Needed: 600 a year of the piece that carries a pallet damper on a conveyor's side. Datum: the line where the conveyor's side face meets the plane under the damper.

- Conveyor: 10 mm T-slots 27 and 97 mm below the datum, for M6 screws 45 mm apart. A side guide begins 1 mm above the datum.
- Damper: 60 mm wide, standing on the plane. Its M6 threads are 45 mm apart across, 65 and 105 mm out. M6 × 20 screws with 1.6 mm washers must enter them 8 to 11 mm.
- An air fitting hangs below the plane from 122 mm outward.
- Guard, also on the plane: two M4 screws 30 mm apart, 35 mm out, entering 6 mm.
- Load: 1,500 N away from the conveyor, 44.5 mm above the plane. Lesser blows, of up to 1,000 N, repeat up to 10 million times.
- Mass: at most 0.5 kg.

The faces to join are square to each other, so the bracket is an angle: legs of 113 and 105 mm, 60 mm wide and 10 mm thick. The long leg ends 9 mm short of the air fitting.

Bending peaks at the upper slot's holes. There 1,500 × (44.5 + 27) = 107 N m acts on a net 46.8 × 10 mm, or 138 MPa. A 10 mm inside radius eases the corner. With 10 mm of leg and a washer, the damper's screws enter 8.4 mm.

Steel of this shape would weigh 0.97 kg. In 7075-T6 it weighs 0.35 kg and works at 0.27 of yield. Blows of 1,000 N bring 92 MPa, about doubled at the holes' edges: 92 MPa either side of a mean of 92. Against 159 MPa in fatigue and 572 MPa in tension that uses 92/159 + 92/572 = 0.74, which leaves room for repeated blows, though the coat takes some of it. The coat is thin anodising with dye, as a thick hard coat would crack under bending.

Slices sawn from an extruded angle waste little metal. They are then milled to width and drilled.

The model, in CadQuery:

```python
"""Bracket, upside down: x = 0 is the face on the conveyor, z = 0 the face under the damper. In use +z points down, and -x away from the conveyor."""

import cadquery as cq

EDGE = 0.5  # broken edges and lead-ins
HOLE_EDGE = 0.4  # countersinks
HOUSING_W = 60
MOUNT_ALONG, MOUNT_ACROSS = 40, 45  # the damper's four M6 threads
MOUNT_FRONT = 9
M6_CLEAR = 6.6
M4 = 4
BRACKET_L, BRACKET_H, BRACKET_T, BRACKET_R = 113, 105, 10, 10
BRACKET_W, BRACKET_ROUND = HOUSING_W, 1  # its width, and the radius of the legs' tips and the heel
BRACKET_MOUNT = 65  # to the first pair of the damper's holes
RAIL_LOW, RAIL_PITCH = 27, 70  # the rows of the conveyor's slots
GUARD_HOLE_AT, GUARD_HOLES = 35, 30  # from the conveyor, and across; shared with the guard
MOUNT_HOLES = [(-MOUNT_FRONT - k * MOUNT_ALONG, side * MOUNT_ACROSS / 2) for k in (0, 1) for side in (-1, 1)]
BRACKET_HOLES = [(x + MOUNT_FRONT - BRACKET_MOUNT, y) for x, y in MOUNT_HOLES]
RAIL_HOLES = [(side * MOUNT_ACROSS / 2, RAIL_LOW + k * RAIL_PITCH) for k in (0, 1) for side in (-1, 1)]
GUARD_THREADS = [(-GUARD_HOLE_AT, side * GUARD_HOLES / 2) for side in (-1, 1)]

bracket = (
    cq.Workplane("XZ")
    .polyline([(0, 0), (0, BRACKET_H), (-BRACKET_T, BRACKET_H), (-BRACKET_T, BRACKET_T), (-BRACKET_L, BRACKET_T), (-BRACKET_L, 0)])
    .close()
    .extrude(BRACKET_W / 2, both=True)
    .edges("|Y and (<X or >X or >Z)")
    .fillet(BRACKET_ROUND)
    .edges(cq.selectors.NearestToPointSelector((-BRACKET_T, 0, BRACKET_T)))
    .fillet(BRACKET_R)
    .faces("|Y")
    .edges()
    .chamfer(EDGE)
)

for z, normal in ((BRACKET_T, 1), (0, -1)):  # countersunk on both faces
    face = cq.Workplane(cq.Plane((0, 0, z), (1, 0, 0), (0, 0, normal)))
    bracket = (
        bracket.copyWorkplane(face)
        .pushPoints(BRACKET_HOLES)
        .cskHole(M6_CLEAR, M6_CLEAR + 2 * HOLE_EDGE, 90, depth=BRACKET_T)
        .copyWorkplane(face)
        .pushPoints(GUARD_THREADS)
        .cskHole(M4, M4 + EDGE, 90, depth=BRACKET_T)
    )

bracket = (
    bracket.copyWorkplane(cq.Workplane(cq.Plane((-BRACKET_T, 0, 0), (0, -1, 0), (-1, 0, 0))))
    .pushPoints(RAIL_HOLES)
    .cskHole(M6_CLEAR, M6_CLEAR + 2 * HOLE_EDGE, 90, depth=BRACKET_T)
)

result = bracket
```
